Please design the shaft that guides the carriage of a small pneumatic slide. Two ball bushings for 12.7 mm shafts, centres 87 mm apart, run on it.

Its ends sit in two aluminium plates whose inner faces are 234.95 mm apart. Each plate has a 12.7 mm seat, 5 mm deep, with a 6.75 mm clearance hole on the axis behind it. The shaft must hold the plates together against 900 N outward at either end.

When the carriage stops, the bushings press on the shaft with up to 700 N each, in opposite directions; the inner one is then 110 mm from the struck plate and 125 mm from the other. Rubber bumpers are pushed on over the ends. The slide works indoors, in some dust. We need 1000 a year.

Balls run straight on this surface, so it must be hard and ground. Hardened shafting is sold that way, 0.02 mm under 12.7 mm, and its core stays soft enough to tap. Only the ends need work: the bar is cut, faced and tapped on a lathe.

The length is 234.95 + 2 x 5 = 244.95 mm, so both end faces bear on the seat floors and set the distance between the plates.

At the stop, 700 x 87/235 = 259 N acts at each support. Times 125 mm that is 32 N m, or 160 MPa in a 12.68 mm section, which is low for this steel.

Each end has a 1/4-20 thread, 14.5 mm deep, for a screw through the plate's clearance hole. At 7 N m it clamps with about 5500 N, well above the 900 N blow. A 0.8 mm chamfer leads the shaft into bushings, bumpers and seats.

The part in OpenSCAD (millimetres):

```openscad
// Guide shaft.

$fn = 96;

INCH = 25.4;
STROKE = 4 * INCH;
BODY_L = 5 * INCH;
END_GAP = INCH / 8;  // between body and plate at the end of the stroke
SPAN = BODY_L + STROKE + 2 * END_GAP;
EDGE = 0.3;  // edge break and lead-in
// 1/4-20 UNC
UNC_14_D = INCH / 4;
UNC_14_DRILL = 5.1;
POINT = 140;  // point angle of the drills
SHAFT_D = INCH / 2;
SHAFT_PLAY = 0.02;  // class L shafting is sold ground this much under size
SEAT_DEPTH = 5;
SHAFT_L = SPAN + 2 * SEAT_DEPTH;
SHAFT_LEAD = 0.8;
SHAFT_TAPPED = 14.5;
SHAFT_DRILLED = 17;
eps = 0.01;

function point_length(d) = d / 2 / tan(POINT / 2);

// A solid turned about z, from (diameter, z) corners of half its section.
module turned(points) {
    rotate_extrude()
        polygon([for (p = points) [p[0] / 2, p[1]]]);
}

// A tapped or reamed hole, down from z = 0, with its lead-in and the drilled end below it.
module blind_hole(d, depth, drill, drilled, lead = EDGE) {
    turned([
        [0, eps],
        [d + 2 * lead, eps],
        [d + 2 * lead, 0],
        [d, -lead],
        [d, -depth],
        [drill, -depth],
        [drill, -drilled],
        [0, -drilled - point_length(drill)]
    ]);
}

module shaft() {
    d = SHAFT_D - SHAFT_PLAY;
    difference() {
        turned([
            [0, -SHAFT_L / 2],
            [d - 2 * SHAFT_LEAD, -SHAFT_L / 2],
            [d, -SHAFT_L / 2 + SHAFT_LEAD],
            [d, SHAFT_L / 2 - SHAFT_LEAD],
            [d - 2 * SHAFT_LEAD, SHAFT_L / 2],
            [0, SHAFT_L / 2]
        ]);
        for (end = [0, 1])
            mirror([0, 0, end])
                translate([0, 0, SHAFT_L / 2])
                    blind_hole(UNC_14_D, SHAFT_TAPPED, UNC_14_DRILL, SHAFT_DRILLED);
    }
}

shaft();
```
